A spring cylinder helps to lift a robot's arm, and its upper end hangs on a pivot that carries a roller bearing, 95 mm outside and 46 mm wide, centred on the cylinder's axis, with a 95 mm cap whose spigot goes in 21.9 mm on the outer side. From that pivot the cylinder's tube, 230 mm outside and 220 mm in its honed bore, starts at 100 mm and has eight 9 mm holes round it at 112 mm; the piston comes up to 134 mm and its 105 mm nut to 118 mm. The connecting part passes on 12.6 kN of pull, lets two litres of air in and out per stroke in a hosed hall, and must allow the springs to be held back for fitting; 600 a year.

Welding this part on would warp the honed bore close to where the piston runs, so it plugs in and is screwed. A spigot of 219.9 mm enters the tube by 24 mm and takes eight radial M8. Each carries 12.6 / 8 = 1.6 kN in shear, about 43 MPa.

With no weld, ductile iron is free to use, and sand casting joins the round hub to the wide flange in one smooth neck. The hub is 140 mm across and bored for the bearing, with a shoulder on its inner side and depth for the cap on the outer. The underside is hollowed to 94 mm from the pivot, so the nut has 24 mm to spare. Two M12 x 1.5 holes, 168 mm apart, normally hold membrane vents. For fitting, long screws through them bear on the piston and hold the springs. The vents, however, miss the two litres per stroke: an M12 membrane passes a few litres a minute, and a stroke of about a second asks 60 of each. Before this is made, hose fittings of 8 mm bore must take their place, with hoses led to a dry spot; a litre a second then flows at 20 m/s, and costs about 0.01 bar over a metre of hose.

The model, in OpenSCAD:

```openscad
// Balancer head. The pivot lies along Z, with its outer side at +Z, and the cylinder runs from it toward +X.

$fn = 96;

DRAFT = 1.5;
LEAD_IN = 1;
BEARING_FIT = 0.04;

VENT_D = 12;
BALANCER_Z = 335;
LINK_HUB_R = 74;
LINK_FACE = 380;
LINK_SHOULDER = 12;
LINK_SEAT = 312;  // from the robot's middle plane, like BALANCER_Z and LINK_FACE
LINK_BEARING_D = 95;
CAN_D = 230;
CAN_WALL = 5;
CAN_FROM = 100;
CAN_BORE = CAN_D - 2 * CAN_WALL;
HEAD_SPIGOT = [CAN_BORE - 0.1, 24];  // diameter, length
ALONG_X = [0, 90, 0];  // lays a turned piece along X

HEAD_HUB = [LINK_SEAT - LINK_SHOULDER - BALANCER_Z, LINK_FACE - BALANCER_Z];
JACK_X = 72;
JACK_Y = 84;
JACK_DEPTH = 28;
HEAD_SCREW_D = 8;
HEAD_SCREW_DEPTH = 16;
HEAD_SCREW_ANGLES = [for (k = [0:7]) 22.5 + 45 * k];

OVER = 2;     // cutters start this far above a face
THROUGH = 1;  // and run this far past the other side

function unit(v) = v / norm(v);

// The arc that rounds corner p, between its neighbours a and b.
function rounded(a, p, b, r) =
    let (
        u = unit(a - p),
        v = unit(b - p),
        half = acos(u * v) / 2,
        centre = p + unit(u + v) * r / sin(half),
        start = p + u * r / tan(half) - centre,
        from = atan2(start[1], start[0]),
        sweep = -sign(cross(u, v)) * (180 - 2 * half),
        steps = ceil(abs(sweep) / 6)
    )
    [for (i = [0:steps])
        let (angle = from + sweep * i / steps)
        centre + r * [cos(angle), sin(angle)]];

// A polygon of corners [x, y] or, rounded, [x, y, radius].
module cornered(corners) {
    n = len(corners);
    xy = [for (c = corners) [c[0], c[1]]];
    polygon([for (i = [0:n - 1])
        each len(corners[i]) == 3
            ? rounded(xy[(i + n - 1) % n], xy[i], xy[(i + 1) % n], corners[i][2])
            : [xy[i]]]);
}

// A profile of corners [radius, z], turned about Z.
module spun(profile) {
    rotate_extrude() cornered(profile);
}

// A cast boss with draft and a rounded edge.
module boss(radius, z0, z1, edge = 5) {
    top = radius - abs(z1 - z0) * tan(DRAFT);
    spun([[0, z0], [radius, z0], [top, z1, edge], [0, z1]]);
}

// A through hole, sunk along -Z from the face at Z = 0.
module hole(d, depth) {
    translate([0, 0, -depth - THROUGH])
        cylinder(d = d, h = depth + THROUGH + OVER);
}

// The bore of a hub that hangs on the pivot.
module link_seat() {
    r = (LINK_BEARING_D - BEARING_FIT) / 2;
    translate([0, 0, HEAD_HUB[1]])
        spun([
            [0, OVER], [r + LEAD_IN, OVER], [r + LEAD_IN, 0], [r, -LEAD_IN],
            [r, LINK_SEAT - LINK_FACE], [0, LINK_SEAT - LINK_FACE]
        ]);
    translate([0, 0, HEAD_HUB[0]])
        rotate([180, 0, 0])
            hole(84, LINK_SHOULDER);
}

module at_jack_taps() {
    for (y = [-JACK_Y, JACK_Y])
        translate([JACK_X, y, 0])
            rotate([0, -90, 0])
                children();
}

module head_taps() {
    rotate(ALONG_X)
        for (angle = HEAD_SCREW_ANGLES)
            rotate([0, 0, angle])
                translate([HEAD_SPIGOT[0] / 2, 0, CAN_FROM + HEAD_SPIGOT[1] / 2])
                    rotate(ALONG_X)
                        hole(HEAD_SCREW_D, HEAD_SCREW_DEPTH);
}

module balancer_head_blank() {
    radius = HEAD_SPIGOT[0] / 2;
    end = CAN_FROM + HEAD_SPIGOT[1];

    boss(LINK_HUB_R - 4, 0, HEAD_HUB[1], 6);
    boss(LINK_HUB_R - 4, 0, HEAD_HUB[0], 6);
    rotate(ALONG_X)
        spun([
            [0, 52], [32, 52], [48, 72, 20],
            [CAN_D / 2, 84, 12], [CAN_D / 2, CAN_FROM],
            [radius, CAN_FROM], [radius, end - LEAD_IN], [radius - LEAD_IN, end],
            [radius - 14, end], [radius - 17, CAN_FROM],
            [60, CAN_FROM - 6], [0, CAN_FROM - 6]
        ], $fn = 192);
    at_jack_taps() boss(12, -14, 0, 1);
}

difference() {
    balancer_head_blank();
    link_seat();
    at_jack_taps() hole(VENT_D, JACK_DEPTH);
    head_taps();
}
```
